- Closes the cable opening at the back of an industrial arm's cast base and carries its four supply sockets, a battery board and an earth point.
- Datum: centre of the opening, which is 112 wide and 142 high with 12 mm corners. Four M5 threads sit round it, 130 by 160 apart.
- Sockets: threads of 45, 36, 28 and 22 mm, each with a flat 1 mm deep against turning. Their lock nuts, inside, are 4 mm wider across flats than the thread.
- Board: 96 by 44, inside the opening, on four M3 press-in standoffs 86 by 34 apart, which need 4.2 mm holes.
- Earth: M4 press-in nut for a 5.4 mm hole.
- Plugs are pushed home by hand, with up to 150 N.
- Indoors, dusty. 60 a year.

Everything behind the plate has to pass a 112 by 142 opening, so the layout comes first. The board goes at the bottom. The two large sockets sit side by side at the top and the two small ones between. The largest nut then clears the opening's edge by 1.7 mm at its corners.

The plate is 150 by 180, which covers the opening by 19 mm all round and gives the M5 screws their edge. It is 3 mm DC01 steel, laser-cut: the round holes with their flats cost nothing extra, and press-in nuts and standoffs hold well in soft steel. A 150 N push across the 112 mm span, taken by only 60 mm of metal beside the socket's hole, gives 4,200 / 90 = 47 MPa.

Each socket hole is 0.2 mm over its thread and repeats the flat. Powder coating keeps off rust; the earth nut, the screws' seats, the socket holes and the faces under their lock nuts are masked, so that plate, base and the sockets' metal shells are bonded. A coat of 0.06 to 0.1 mm would also take 0.12 to 0.2 mm off each socket hole, up to all of its play.

CAD program (build123d, mm):

```python
"""Connector plate. The origin is the centre of the opening, on the base's face; z points out of the base and y down."""

from math import cos, radians, sin
from typing import NamedTuple
from build123d import *

DOWEL_SLIP = {4: 4.1, 6: 6.2}  # takes the free end of a dowel that only clocks a piloted joint or places a lid


class Motor(NamedTuple):
    """AC servo motor: square frame, pilot, bolt circle, shaft and the lengths of its three sections."""
    frame: float
    pilot: float
    pcd: float
    screw: int
    flange: float
    shaft: float
    reach: float
    stator: float
    brake: float
    encoder: float


class Stage(NamedTuple):
    """A main joint: motor, spur pair and hollow cycloidal reducer."""
    name: str
    motor: Motor
    pinion: int
    wheel: int
    ratio: float
    case: float
    case_pcd: float
    case_screw: int
    carrier: float
    carrier_pcd: float
    carrier_screw: int

    @property
    def offset(self):
        return MODULE * (self.pinion + self.wheel) / 2


MODULE = 1.5
MOTOR_130 = Motor(130, 110, 145, 8, 12, 22, 52, 112, 32, 26)
LARGE = Stage("Large", MOTOR_130, 28, 100, 36.75, 250, 228, 10, 200, 150, 12)
GREASE_WAY_INSET = 4  # from the carrier's rim
BASE_R, BASE_HEIGHT, BASE_WALL, BASE_DECK, BASE_BACK = 167, 220, 15, 24, -184
ANCHOR_PCD = 280
PANEL_Z = 105
PANEL_SIZE = (150, 180)
GREASE_AT = (5, 204)
STOP_R = 140
STOP_SCREWS = [(0, -24), (0, 24)]
PITCH = {2.5: 0.45, 3: 0.5, 4: 0.7, 5: 0.8, 6: 1, 8: 1.25, 10: 1.5, 12: 1.75, 16: 2}
CLEAR = {3: 3.4, 4: 4.5, 5: 5.5, 6: 6.6, 8: 9, 10: 11, 12: 13.5}
CLINCH_HOLE = {3: 4.2, 4: 5.4, 5: 6.4}
UP = (Align.CENTER, Align.CENTER, Align.MIN)


def level(z, x=0, y=0, way=1):
    """A level plane that looks up, or down with way = -1."""
    return Plane((x, y, z), (1, 0, 0), (0, 0, way))


def front(x, y=0, z=0, way=1):
    """A plane across x that looks forward and is drawn on in (y, z); way = -1 looks back, in (y, -z)."""
    return Plane((x, y, z), (0, 1, 0), (way, 0, 0))


def radial(r, angle, z=0, rise=0):
    """A plane that looks away from the z axis, tipped up by rise."""
    (c, s), out = polar(1, angle), cos(radians(rise))
    return Plane((r * c, r * s, z), (-s, c, 0), (c * out, s * out, sin(radians(rise))))


def polar(r, angle, centre=(0, 0)):
    return centre[0] + r * cos(radians(angle)), centre[1] + r * sin(radians(angle))


def ring(pcd, count, start=0, centre=(0, 0)):
    return [polar(pcd / 2, start + 360 * k / count, centre) for k in range(count)]


def corners(width, height, centre=(0, 0)):
    return [(centre[0] + i * width / 2, centre[1] + j * height / 2) for i, j in ((1, 1), (-1, 1), (-1, -1), (1, -1))]


def patch(x0, x1, y0, y1, r=0, plane=Plane.XY):
    """A rectangle between limits, with round corners."""
    with BuildSketch(plane) as sketch:
        with Locations(((x0 + x1) / 2, (y0 + y1) / 2)):
            RectangleRounded(abs(x1 - x0), abs(y1 - y0), r) if r else Rectangle(abs(x1 - x0), abs(y1 - y0))
    return sketch.sketch


def rod(d, z0, z1, plane=Plane.XY, at=((0, 0),), mode=Mode.ADD):
    """Cylinders between two heights over a plane."""
    with Locations(*(plane.location * Pos(x, y, min(z0, z1)) for x, y in at)):
        Cylinder(d / 2, abs(z1 - z0), align=UP, mode=mode)


def bore(d, z0, z1, plane=Plane.XY, at=((0, 0),)):
    rod(d, z0, z1, plane, at, Mode.SUBTRACT)


class Holes(NamedTuple):
    """Like holes in the face that a plane looks out of. kind: drill, ream, tap (through) or blind (tapped)."""
    plane: Plane
    points: list
    d: float
    depth: float
    kind: str = "drill"
    counterbore: tuple = ()

    @property
    def core(self):
        return round(self.d - PITCH[self.d] + 0.01, 1)

    @property
    def core_depth(self):
        return self.depth + 2 * PITCH[self.d]

    def seats(self, lift=0):
        """Where the screws' heads bear."""
        sunk = self.counterbore[1] if self.counterbore else 0
        return [self.plane.location * Pos(x, y, lift - sunk) for x, y in self.points]

    def threads(self):
        return [{"male": False, "d": self.d, "pitch": PITCH[self.d], "from": list(at.position), "to": list((at * Pos(0, 0, -self.depth)).position)} for at in self.seats()]


def carrier_holes(stage, plane, depth):
    return Holes(plane, ring(stage.carrier_pcd, 8, 22.5), CLEAR[stage.carrier_screw], depth)


def carrier_dowel(stage, plane, d=DOWEL_SLIP[6], depth=11):
    return Holes(plane, [(0, -stage.carrier_pcd / 2)], d, depth)


PANEL_PLANE = front(BASE_BACK, z=PANEL_Z, way=-1)
GREASE_PLANE = radial(BASE_R - 9, *GREASE_AT)
BASE_HOLES = {
    "carrier": carrier_holes(LARGE, level(BASE_HEIGHT), BASE_DECK),
    "carrier dowel": carrier_dowel(LARGE, level(BASE_HEIGHT).rotated((0, 0, 180))),
    "rim": Holes(level(BASE_HEIGHT), ring(284, 12, 0), 8, 16, "blind"),  # for further stops; four take the eyebolts by which the robot is hoisted
    "stop": Holes(level(BASE_HEIGHT, -STOP_R), STOP_SCREWS, 10, 17, "blind"),
    "tie post": Holes(level(BASE_HEIGHT), [(-72, 0)], 8, BASE_DECK, "ream"),
    "grease way": Holes(level(BASE_HEIGHT), [polar(LARGE.carrier / 2 - GREASE_WAY_INSET, GREASE_AT[0])], 5, 16),
    "anchors": Holes(level(0, way=-1), ring(ANCHOR_PCD, 4, 45), 16, 28, "blind"),
    "floor dowels": Holes(level(0, way=-1), ring(2 * BASE_R - BASE_WALL - 2, 2, 90), 8, 14, "ream"),
    "panel": Holes(PANEL_PLANE, corners(PANEL_SIZE[0] - 20, PANEL_SIZE[1] - 20), 5, 8, "blind"),
    "grease plug": Holes(GREASE_PLANE, [(0, 0)], 8, 12, "blind"),
    "grease": Holes(GREASE_PLANE, [(0, 0)], 6, 66),
}
BATTERY_BOARD = (96, 44)
BATTERY_AT = (0, 45)
BATTERY_HOLES = corners(BATTERY_BOARD[0] - 10, BATTERY_BOARD[1] - 10)
BATTERY_POSTS = [(BATTERY_AT[0] + x, BATTERY_AT[1] + y) for x, y in BATTERY_HOLES]


class Inlet(NamedTuple):
    """A base socket: its thread, its place, and the spacing and rating of its contacts."""
    piece: str
    d: int
    at: tuple
    pitch: float
    amps: float


INLETS = {"main": Inlet("Main power socket", 45, (-26, -41), 7.5, 23), "wrist": Inlet("Wrist power socket", 36, (30, -43), 5.5, 13),
          "brakes": Inlet("Brake socket", 22, (-6, 4), 3.3, 7.5), "signal": Inlet("Encoder socket", 28, (31, 1), 3.3, 7.5)}
INLET_FLAT = 1
PANEL_EARTH = (-49, 14)


def inlet_face(d, plane=Plane.XY):
    """The flat keeps a socket from turning in its hole."""
    with BuildSketch(plane) as sketch:
        Circle(d / 2)
        add(patch(-d, d, d / 2 - INLET_FLAT, d), mode=Mode.SUBTRACT)
    return sketch.sketch


with BuildPart() as plate:
    extrude(patch(-PANEL_SIZE[0] / 2, PANEL_SIZE[0] / 2, -PANEL_SIZE[1] / 2, PANEL_SIZE[1] / 2, 8), 3)
    bore(CLEAR[5], 0, 3, at=BASE_HOLES["panel"].points)
    bore(CLINCH_HOLE[3], 0, 3, at=BATTERY_POSTS)
    bore(CLINCH_HOLE[4], 0, 3, at=[PANEL_EARTH])
    for inlet in INLETS.values():
        extrude(inlet_face(inlet.d + 0.2, level(0, *inlet.at)), 3, mode=Mode.SUBTRACT)

result = plate.part
```
